In a caulking gun this plate grips a smooth, hardened 7 mm rod and carries it forward, then slides back free. An 8 mm roller pushes its rear 18.5 mm below the rod's axis, rising to 15 mm over 12.4 mm of travel, with up to 2,000 N. At rest the plate's back leans on a lug that starts 5.5 mm above the axis, and the roller's front lies 1 mm ahead of the lug's face. A return spring, 9.5 mm inside and 11.5 mm outside, presses on the front. The window round it is 13.6 mm high above the axis and ends 22.5 mm ahead of the lug; below the rod the plate must pass between cheeks 14 mm apart that rise to 7 mm under the axis. It must grip at a friction coefficient of 0.15. Make 100,000 a year.

The plate grips by cocking until opposite edges of its bore bite. With the push 15 mm off the axis and a coefficient of 0.15, those edges may lie at most 4.5 mm apart along the rod. The 7.2 mm bore therefore has a land only 3 mm long, relieved to 8.8 mm from both faces. Cocked 3.6°, its edges are 3.4 mm apart and hold from 0.12. The spring still has a flat face to sit on round the relief.

The plate itself is 9 mm thick. The leg, 11 mm wide at its neck, then sees about 130 MPa at 2,000 N; at 3 mm thick it would see over 1,100 MPa. The leg's back is stepped in by 1 mm, so that the plate stands square on lug and roller together.

One outline with shallow steps suits sintered steel, hardened against the bite. Being porous, it gets a zinc flake coat and no plating bath.

The part in CadQuery (millimetres):

```python
"""Drive plate. Its back is z = 0. The bore is relieved from both faces, so that the full thickness bears the bite."""

import cadquery as cq

PIN = (44.5, -18.5)
ROLLER_D = 8
PLATE_X, PLATE_THICK = 41.5, 9
PLATE_BORE, PLATE_LAND, PLATE_RELIEF = 7.2, 3, 8.8  # a short land in the middle bites the rod; the relief stays clear of it under load
PLATE_HALF = [(7, 12.5, 4), (13, 6.5, 7), (13, -4.5, 2), (5.5, -7, 2.5), (6, -20.5, 1.5)]  # seen along the rod
PLATE_OUTLINE = PLATE_HALF + [(-x, y, r) for x, y, r in reversed(PLATE_HALF)]
LEG_STEP, LEG_STEP_Y = PLATE_X - PIN[0] + ROLLER_D / 2, -12.5  # room for the roller

deep = (PLATE_THICK - PLATE_LAND) / 2
foot = PLATE_HALF[-1][1] - 1

plate = cq.Workplane("XY").polyline([c[:2] for c in PLATE_OUTLINE]).close().extrude(PLATE_THICK)
for x, y, r in PLATE_OUTLINE:
    plate = plate.edges(cq.selectors.NearestToPointSelector((x, y, PLATE_THICK / 2))).fillet(r)

bore = cq.Workplane("XY").circle(PLATE_BORE / 2).extrude(PLATE_THICK)
relief = cq.Workplane("XY").circle(PLATE_RELIEF / 2).extrude(deep).faces(">Z").edges().fillet(0.4)
plate = plate.cut(bore).cut(relief).cut(relief.mirror("XY", (0, 0, PLATE_THICK / 2)))

step = (
    cq.Workplane("YZ")
    .workplane(offset=-PLATE_THICK)
    .polyline([(LEG_STEP_Y + 1.5, 0), (LEG_STEP_Y, LEG_STEP), (foot, LEG_STEP), (foot, 0)])
    .close()
    .extrude(2 * PLATE_THICK)
    .edges(cq.selectors.NearestToPointSelector((0, LEG_STEP_Y, LEG_STEP)))
    .fillet(1.5)
)

result = plate.cut(step)
```
